A small quadcopter needs a cover that carries its camera. Datum: centre of the plate it stands on, top face z = 0, nose to -y.

- Plate: four 3 mm holes, 18.03 mm from the centre on the x and y axes, free to 0.8 mm deep. M1.6 screws with 3 mm heads clamp the cover; their heads seat at z 1.8.
- Camera: 10.4 mm across its pivot bosses, with an M1.4 × 3 screw in each, 2 to 2.5 mm deep. The lens barrel is 9.2 mm across and ends 7.2 mm ahead of the pivot axis.
- The camera looks up 25 degrees, adjustable by at least 4 degrees either way, and goes in from behind. Its plug and leads need open space there.
- A straight key must reach the front screw past the lens.
- Height limit: z 32.
- Load: 0.5 N from the camera in a knock, plus crashes on its top.
- Quantity: 5,000 a year.

I mould it in polypropylene, which bends in a crash where a brittle plastic would crack. It is an open frame, so the camera and its leads are free behind.

The 1.4 mm face leans back 25 degrees. Two 1 mm cheeks behind it stand 10.4 mm apart at the pivot, and the screws pull them against the camera. That leaves 2 mm of each screw in its thread. The 9.62 mm opening stops the barrel 5 degrees either way. It flares forward and downward to 11.8 mm, so that a level slide can draw out of the leaning face. Two pins form the pivot holes.

A crown band runs back from the face to the rear foot, and a leg runs to each side foot. A crest tops the crown at z 23.7. Spigots 0.7 mm long centre the feet in the plate. The pivot sits far enough back to leave 1.9 mm between the lens and the front screw's axis. The tail has two 1.4 mm eyes for an aerial or a tie.

The part in CadQuery (millimetres):

```python
"""Canopy."""

import math
import cadquery as cq

STACK_SQUARE = 25.5  # the whoop board standard, set corner forward
STACK_R = STACK_SQUARE / math.sqrt(2)
STACK = [(0, -STACK_R), (STACK_R, 0), (0, STACK_R), (-STACK_R, 0)]
DRAFT = 1
NECK_D, NECK_H, NECK_PLAY = 3, 0.7, 0.1  # the plate's holes, the length of the spigots that enter them, and the play on the diameter
M14_CLEAR = 1.5
M16_CLEAR = 1.8
LEAD_IN = 0.3
TILT = 25
FACE_Y, FACE_Z, FACE_T = -10.8, 13, 1.4
FACE = cq.Plane((0, FACE_Y, FACE_Z), (1, 0, 0), (0, -math.cos(math.radians(TILT)), math.sin(math.radians(TILT))))  # x across, y up the face, z along the lens
FACE_EDGE = [(6.3, 8.3, 1), (7.6, 3.4, 20), (12.8, -6.6, 0.7), (7.5, -6.4, 8), (2, -8.4, 2.5), (1.5, -15, 0)]  # across, up, corner radius
LENS_UP, OPENING_D = -0.3, 9.62  # the camera's barrel meets the opening's edge at both ends of the tilt
MOUTH_D, MOUTH_DROP = 11.8, 0.7  # the opening flares downward, so that a level slide draws out of it
HOOD_R, HOOD_PEAK, HOOD_H, HOOD_LAND = 7.9, 8.4, 2.2, 0.55
BEAD, BEAD_W, BEAD_RIDGE, BEAD_H = [(5.7, 7.3), (7.4, 2.1), (11.4, -5.6)], 1.3, 0.4, 0.45  # along each side of the face
CROWN = [(-7.2, 0, 6.3, 20.45), (-4.6, 0, 6.2, 21.8), (-1.4, 0, 5.4, 22), (1.9, 0, 4.7, 20.7), (5.2, 0, 4.2, 17.5),
         (9.4, 0, 3.5, 11.5), (13.2, 0, 2.9, 5.6), (16.3, 0, 2.5, 1.1)]  # y, middle x, half width, top
CROWN_UNDER = [(-4.2, 20.1), (-1.5, 20.2), (1, 19.1), (3.8, 16.4), (8.1, 10.2), (12, 4.2), (14.7, 0)]  # y, z
CROWN_SPRING = 7.5  # where the crown's underside leaves the face
LEG = [(-13, 10.6, 1.3, 9.6), (-11.3, 11.9, 1.3, 8.4), (-9.4, 13.5, 1.3, 6.3), (-7.3, 15.1, 1.3, 4.5), (-4.7, 16.7, 1.3, 2.9), (-1.4, 17.8, 1.2, 1.4)]
LEG_UNDER, LEG_SPRING = [(-9.4, 3.7), (-6.5, 1.5), (-3.2, 0)], -6.2
CREST = [(-5.8, 2.7, 2.3, 20.9), (-3.6, 2.5, 0.7, 23.7), (3, 1.1, 0.4, 19.5)]  # y, half width at the root, at the ridge, top
BAND_DEEP, SHOULDER_R = 5, 0.8
FOOT_R, FOOT_T = 2.3, 1.8
TAIL_W, TAIL_PAD_L, TAIL_PAD_H, TAIL_HOLE_D, TAIL_HOLES = 5.4, 4, 2.8, 1.4, (24, 29)
CHEEK_X, CHEEK_T, CHEEK_R, PIVOT_BACK = 5.2, 1, 2.1, 3.6  # the camera's pivot: 2 mm of screw in holes that are 2.5 deep as sold
PIVOT = FACE.toWorldCoords((0, LENS_UP, -PIVOT_BACK))
M16_HEAD_D = 3
M16_HEAD_H = 1.6
REACH = 100  # larger than the whole canopy


def polar(r, degrees):
    return r * math.cos(math.radians(degrees)), r * math.sin(math.radians(degrees))


def rounded(plane, corners):
    """A polygon through (x, y, corner radius)."""
    face = cq.Face.makeFromWires(cq.Wire.makePolygon([cq.Vector(x, y, 0) for x, y, _ in corners], close=True))
    for x, y, r in corners:
        if r:
            corner = min(face.Vertices(), key=lambda v: (v.Center() - cq.Vector(x, y, 0)).Length)
            face = face.fillet2D(r, [corner])
    return cq.Workplane(plane).newObject([face.outerWire().moved(plane.location)]).toPending()


def both_sides(half):
    """A symmetric outline from its right half."""
    return half + [(-x, *rest) for x, *rest in reversed(half) if x]


def behind_face(up):
    """The y and z of the face's back at that height up the face."""
    p = FACE.toWorldCoords((0, up, -FACE_T))
    return p.y, p.z


def arch(spring, under):
    """The room under a band that leaves the face's back at spring and falls along under to the plate."""
    foot = behind_face((FACE_T * math.sin(math.radians(TILT)) - FACE_Z) / math.cos(math.radians(TILT)))
    return (
        cq.Workplane("YZ")
        .moveTo(*behind_face(spring))
        .spline(under, includeCurrent=True)
        .lineTo(*foot)
        .close()
        .extrude(STACK_R + 2 * FOOT_R)
        .mirror("YZ", union=True)
    )


def band(rows):
    """A smooth band with round shoulders along y, through rows of y, middle x, half width and top."""
    sections = []
    for y, x, half, top in rows:
        low = half + BAND_DEEP * math.tan(math.radians(2 * DRAFT))
        corners = [(x + low, top - BAND_DEEP, 0), (x + half, top, SHOULDER_R), (x - half, top, SHOULDER_R), (x - low, top - BAND_DEEP, 0)]
        sections.append(rounded(cq.Plane.named("XZ", (0, y, 0)), corners).val())
    return cq.Workplane(obj=cq.Solid.makeLoft(sections))


def crest():
    sections = [
        rounded(cq.Plane.named("XZ", (0, y, 0)), both_sides([(root, top - BAND_DEEP, 0), (ridge, top, 0)])).val()
        for y, root, ridge, top in CREST
    ]
    return cq.Workplane(obj=cq.Solid.makeLoft(sections, True))


def hood():
    """The six-sided hood round the lens, pointed at the brow."""
    angles = range(30, 390, 60)
    root = [cq.Vector(*polar(HOOD_PEAK if a == 90 else HOOD_R, a), 0) for a in angles]
    rim = [cq.Edge.makeCircle(MOUTH_D / 2 + HOOD_LAND, cq.Vector(0, -MOUTH_DROP, HOOD_H), angle1=a, angle2=a + 60) for a in angles]
    loft = cq.Solid.makeLoft([cq.Wire.makePolygon(root, close=True), cq.Wire.assembleEdges(rim)], True)
    return cq.Workplane(obj=loft.moved(FACE.location * cq.Location(cq.Vector(0, LENS_UP, 0))))


def bead():
    """The raised edge on the left of the face."""
    line = cq.Workplane().moveTo(*BEAD[0]).threePointArc(*BEAD[1:]).wire().val()
    sections = [
        line.offset2D(width / 2)[0].moved(cq.Location(cq.Vector(0, 0, out)))
        for out, width in ((0, BEAD_W), (BEAD_H, BEAD_RIDGE))
    ]
    return cq.Workplane(obj=cq.Solid.makeLoft(sections, True).moved(FACE.location))


def lens_opening():
    sections = [
        cq.Wire.makeCircle(size / 2, cq.Vector(0, up, out), cq.Vector(0, 0, 1))
        for out, up, size in ((-FACE_T, LENS_UP, OPENING_D), (HOOD_H, LENS_UP - MOUTH_DROP, MOUTH_D))
    ]
    return cq.Workplane(obj=cq.Solid.makeLoft(sections).moved(FACE.location))


def cheek():
    """The wall behind the face that the camera's left screw clamps; it runs up into the crown."""
    top, lean = CROWN[0][3], math.tan(math.radians(DRAFT / 2))
    front, low, rise = behind_face(LENS_UP - CHEEK_R - 1), PIVOT.z - CHEEK_R, top - PIVOT.z
    side = [(front[0] - 1, low, 0), (PIVOT.y + CHEEK_R, low, CHEEK_R), (PIVOT.y + CHEEK_R + 4 * lean * rise, top, 0), (front[0] - 1, top, 0)]
    wall = (
        cq.Workplane("XZ", origin=(0, STACK_R, 0))
        .polyline([(CHEEK_X + lean * rise, top - 2 * rise), (CHEEK_X + CHEEK_T - lean * rise, top - 2 * rise),
                   (CHEEK_X + CHEEK_T + lean * rise, top), (CHEEK_X - lean * rise, top)])
        .close()
        .extrude(2 * STACK_R)
    )
    return (
        rounded(cq.Plane.named("YZ"), side)
        .extrude(2 * CHEEK_X)
        .intersect(wall)
        .intersect(arch(CROWN_SPRING, CROWN_UNDER))
    )


back = cq.Plane(FACE.toWorldCoords((0, 0, -FACE_T)), FACE.xDir, FACE.zDir)
behind = cq.Workplane(back).rect(REACH, REACH).extrude(-REACH)
above = cq.Workplane().box(REACH, REACH, REACH, centered=(True, True, False))

crown = band(CROWN).union(crest()).cut(arch(CROWN_SPRING, CROWN_UNDER))
side = (
    band(LEG)
    .cut(arch(LEG_SPRING, LEG_UNDER))
    .intersect(behind)
    .intersect(above)
    .union(cq.Workplane().moveTo(*STACK[1]).circle(FOOT_R).extrude(FOOT_T, taper=2 * DRAFT))
)
nose = (
    cq.Workplane()
    .moveTo(0, -STACK_R + FOOT_R)
    .slot2D(4 * FOOT_R, 2 * FOOT_R, 90)
    .extrude(FOOT_T, taper=2 * DRAFT)
    .cut(behind)
)
canopy = (
    rounded(back, both_sides(FACE_EDGE))
    .extrude(FACE_T)
    .union(hood())
    .union(crown)
    .union(bead())
    .union(bead().mirror("YZ"))
    .intersect(above)
    .union(nose)
    .union(side)
    .union(side.mirror("YZ"))
    .union(cheek())
    .union(cheek().mirror("YZ"))
)

# Tail with two eyes for an aerial or a tie
tail_start, tail_end = CROWN_UNDER[-1][0], TAIL_HOLES[-1] + TAIL_W / 2
tail = rounded(
    cq.Plane.named("XY"), both_sides([(TAIL_W / 2, tail_end, TAIL_PAD_L / 2), (TAIL_W / 2, tail_start, 0)])
).extrude(FOOT_T, taper=2 * DRAFT)
eyes = [(0, y) for y in TAIL_HOLES]
pads = (
    cq.Workplane(origin=(0, 0, FOOT_T))
    .pushPoints(eyes)
    .rect(TAIL_W - 0.6, TAIL_PAD_L)
    .extrude(TAIL_PAD_H - FOOT_T)
    .edges("|Z")
    .fillet(TAIL_PAD_L / 2 - 0.3)
    .faces(">Z")
    .edges()
    .chamfer(LEAD_IN)
)
canopy = (
    canopy.union(tail)
    .union(pads)
    .cut(cq.Workplane().pushPoints(eyes).circle(TAIL_HOLE_D / 2).extrude(TAIL_PAD_H))
)

# Spigots under the feet, and the stack screws' holes and seats
spigot = cq.Solid.makeCone(NECK_D / 2 - 1.5 * NECK_PLAY, (NECK_D - NECK_PLAY) / 2, NECK_H, cq.Vector(0, 0, -NECK_H))
seat = cq.Solid.makeCone(M16_HEAD_D / 2 + 0.1, M16_HEAD_D / 2 + 0.2, M16_HEAD_H, cq.Vector(0, 0, FOOT_T))
canopy = (
    canopy.union(cq.Workplane().pushPoints(STACK).eachpoint(lambda loc: spigot.moved(loc), True))
    .cut(cq.Workplane(origin=(0, 0, -FOOT_T)).pushPoints(STACK).circle(M16_CLEAR / 2).extrude(2 * FOOT_T))
    .cut(cq.Workplane().pushPoints(STACK[1:]).eachpoint(lambda loc: seat.moved(loc), True))
)

# Lens opening and pivot holes
canopy = canopy.cut(lens_opening()).cut(
    cq.Workplane("YZ", origin=PIVOT.toTuple()).cylinder(2 * (CHEEK_X + 2 * CHEEK_T), M14_CLEAR / 2)
)

result = canopy
```
